- Fixed axle for a small free-running wheel on an indoor tracked robot.
- Datum: the outer face of a 2 mm arm, where the axle stands square. An M3 × 8 screw comes through the arm from behind.
- The wheel's centre is 21 mm from that face. It runs on two flanged ball bearings of 5 mm bore, whose outermost faces are 22.2 mm apart. Their inner rings are 6.4 mm across; everything outside that turns.
- The wheel needs about 0.4 mm of end play.
- A cap closes the free end, held by an M3 × 8 screw with 1.8 mm of cap under its head.
- From 7.5 mm off the arm, the wheel's screw heads sweep round outside a 12.5 mm circle.
- Load: 24 N at the wheel's centre.
- The axle must be kept from turning while the screw behind it is tightened.
- 8,000 a year.

A stepped round part with a thread in each end suits turning, and free-cutting 303 stainless needs no coating.

The journal is 4.98 mm for an easy fit in the 5 mm bearings. It is 22.6 mm long: 22.2 over the bearings plus 0.4 of play. It starts 9.7 mm from the arm, which centres the wheel at 21 mm. A 5.8 mm land, 0.4 mm high, meets only the inner ring.

The load is 11.3 mm from the journal's root: 24 × 11.3 / 12.1 = 22 MPa. The foot matters more, since one screw holds it. It is 9 mm across to spread the clamp and still clears the turning screw heads by 1.75 mm.

Two flats, 8 mm apart and 5 mm long, take a spanner, so the axle itself is held against the screw. Both M3 threads are 7.5 mm deep; the screws enter 6 and 6.2 mm, so neither bottoms.

CAD program (FreeCAD, mm):

```python
"""Road axle."""

import FreeCAD as App
import Part
from FreeCAD import Vector

T = 2  # all aluminium plates, arms and discs
M3, M4 = 3, 4
TAP_DRILL = {M3: 2.5, M4: 3.3}
DRILL_PAST, DRILL_POINT = 1.2, 0.3  # beyond a thread's end; the point's height, in diameters
TRACK_Y = 80
POST_L = 17
FLANGE_W = 0.6
END_PLAY = 0.4
AXLE_D, AXLE_JOURNAL, AXLE_LAND_D, AXLE_LAND, AXLE_THREAD = 9, 4.98, 5.8, 0.4, 7.5  # seat and shoulder for MF85ZZ
AXLE_FLAT, AXLE_FLAT_L = 0.5, 5  # depth and length of two flats for a spanner
FLANGED_BUSH_T = 1
HULL_W = 108
PLATE_Y = HULL_W / 2 + T
ARM_Y = PLATE_Y + FLANGED_BUSH_T
CAGE_IN, CAGE_OUT = TRACK_Y - POST_L / 2 - T, TRACK_Y + POST_L / 2 + T
JOURNAL_L = CAGE_OUT - CAGE_IN + 2 * FLANGE_W + END_PLAY
JOURNAL_Y = TRACK_Y - JOURNAL_L / 2
ROAD_SHOULDER = JOURNAL_Y - ARM_Y - T
DOWN = Vector(0, 0, -1)


def blind_hole(d, depth, drill):
    """A tapped or reamed hole down from z = 0, with the drill's overrun and point."""
    thread = Part.makeCylinder(d / 2, depth, Vector(0, 0, 0), DOWN)
    bore = Part.makeCylinder(drill / 2, depth + DRILL_PAST, Vector(0, 0, 0), DOWN)
    point = Part.makeCone(drill / 2, 0, DRILL_POINT * drill, Vector(0, 0, -depth - DRILL_PAST), DOWN)
    return thread.multiFuse([bore, point]).removeSplitter()


def axle(shoulder, foot, screw, depth):
    """Stepped axle, tapped at both ends; the land touches only the bearing's inner ring"""
    foot_thread, hub_thread = blind_hole(screw, depth, TAP_DRILL[screw]), blind_hole(M3, AXLE_THREAD, TAP_DRILL[M3])
    length = shoulder + JOURNAL_L
    shaft = Part.makeCylinder(foot / 2, shoulder - AXLE_LAND)
    shaft = shaft.fuse(Part.makeCylinder(AXLE_LAND_D / 2, shoulder))
    shaft = shaft.fuse(Part.makeCylinder(AXLE_JOURNAL / 2, length)).removeSplitter()
    shaft = shaft.makeChamfer(0.3, [e for e in shaft.Edges if e.CenterOfMass.z > length - 0.01])
    for y in (foot / 2 - AXLE_FLAT, -foot / 2 + AXLE_FLAT - foot):
        shaft = shaft.cut(Part.makeBox(foot, foot, AXLE_FLAT_L, Vector(-foot / 2, y, 0)))
    shaft = shaft.cut(foot_thread.rotated(Vector(0, 0, 0), Vector(1, 0, 0), 180))
    return shaft.cut(hub_thread.translated(Vector(0, 0, length)))


ROAD_AXLE = (ROAD_SHOULDER, AXLE_D, M3, AXLE_THREAD)

result = axle(*ROAD_AXLE)
Part.show(result)
```
